- Filters water leaving a pool robot's dirt basket through its outer wall.
- Datum: middle of the wall, at the lower edge of its openings.
- Openings: two side by side, 41 mm high, each from 3.5 to 110.9 mm from the middle.
- Wall: polypropylene, 2.4 mm thick, moulded round the filter. The filter lies flush with the inner face, and water flows outward.
- Must retain grit of 200 µm.
- Pressure when clogged: 0.05 bar, or 22 N on each opening.
- Chlorinated water; rinsed with a hose.
- 40,000 a year.

One cloth covers both openings, so only one piece has to be laid in the mould. It is a plain rectangle of 228 x 47 mm. That leaves 3 mm beyond the openings all round for the plastic to grip, and the bar between them holds the cloth in the middle as well.

The flow presses the cloth outward against its frame, so the 22 N does not peel it off. I choose polyester mesh of 180 µm, 0.3 mm thick. Polyester melts at about 255 °C, above the 220 °C or so at which polypropylene can be moulded, and the moulding locks its cut threads.

A steel-rule die cuts it from the roll in one stroke. The corners have a 2 mm radius. The cloth must be held taut in the mould, and the joint should be tested by repeated rinsing.

The part in build123d (millimetres):

```python
"""Front mesh. x runs along the wall from its middle and y up it; the lower edge of the openings is at y = 146, and z = 0 is the wall's inner face."""

import math
from build123d import *

DRAFT = 0.6
FLAP_HOLE_D = 4.8
BASKET_Y = 120
BASKET_Z = (58, 250)
MESH_THICK = 0.3
MESH_LAP = 3
STILE = 8
FRONT_WINDOW_Z = (146, 187)
Z = Vector(0, 0, 1)


def tan(degrees):
    return math.tan(math.radians(degrees))


def spot(axis, level, u, v):
    """A point of a sketch that lies square to an axis: (y, z) for "x", (x, z) for "y", (x, y) for "z"."""
    return Vector({"x": (level, u, v), "y": (u, level, v), "z": (u, v, level)}[axis])


def outline(axis, level, corners, inset=0.0):
    """A closed wire through corners (u, v) or (u, v, radius), drawn in by inset."""
    flat = [Vector(c[0], c[1]) for c in corners]
    hand = math.copysign(1, sum(a.cross(b).Z for a, b in zip(flat, flat[1:] + flat[:1])))
    runs = []
    for k, here in enumerate(flat):
        come, go = (here - flat[k - 1]).normalized(), (flat[(k + 1) % len(flat)] - here).normalized()
        here = here + Z.cross(come + go) * (hand * inset / (1 + come.dot(go)))
        if len(corners[k]) == 2:
            runs.append([here])
            continue
        radius = max(corners[k][2] - inset * math.copysign(1, hand * come.cross(go).Z), 0.2)
        half = math.acos(come.dot(go)) / 2
        runs.append([here - come * radius * math.tan(half), here + (go - come).normalized() * radius * (1 / math.cos(half) - 1), here + go * radius * math.tan(half)])
    runs = [[spot(axis, level, p.X, p.Y) for p in run] for run in runs]
    edges = []
    for run, after in zip(runs, runs[1:] + runs[:1]):
        edges += [Edge.make_three_point_arc(*run)] if len(run) == 3 else []
        edges.append(Edge.make_line(run[-1], after[0]))
    return Wire(edges)


def box(u0, u1, v0, v1, *radius):
    return [(u0, v0, *radius), (u1, v0, *radius), (u1, v1, *radius), (u0, v1, *radius)]


def basket_y(z, depth=0.0):
    return BASKET_Y - depth - (BASKET_Z[1] - z) * tan(DRAFT)


def front_mesh_corners():
    half = basket_y(FRONT_WINDOW_Z[0]) - STILE + MESH_LAP
    return box(-half, half, FRONT_WINDOW_Z[0] - MESH_LAP, FRONT_WINDOW_Z[1] + MESH_LAP, 2)


corners = front_mesh_corners()
thick = MESH_THICK
holes = ()

with BuildPart() as piece:
    with BuildSketch():
        add(Face(outline("z", 0, corners)))
        for at in holes:
            with Locations(at):
                Circle(FLAP_HOLE_D / 2, mode=Mode.SUBTRACT)
    extrude(amount=thick, dir=Z)

result = piece.part
```
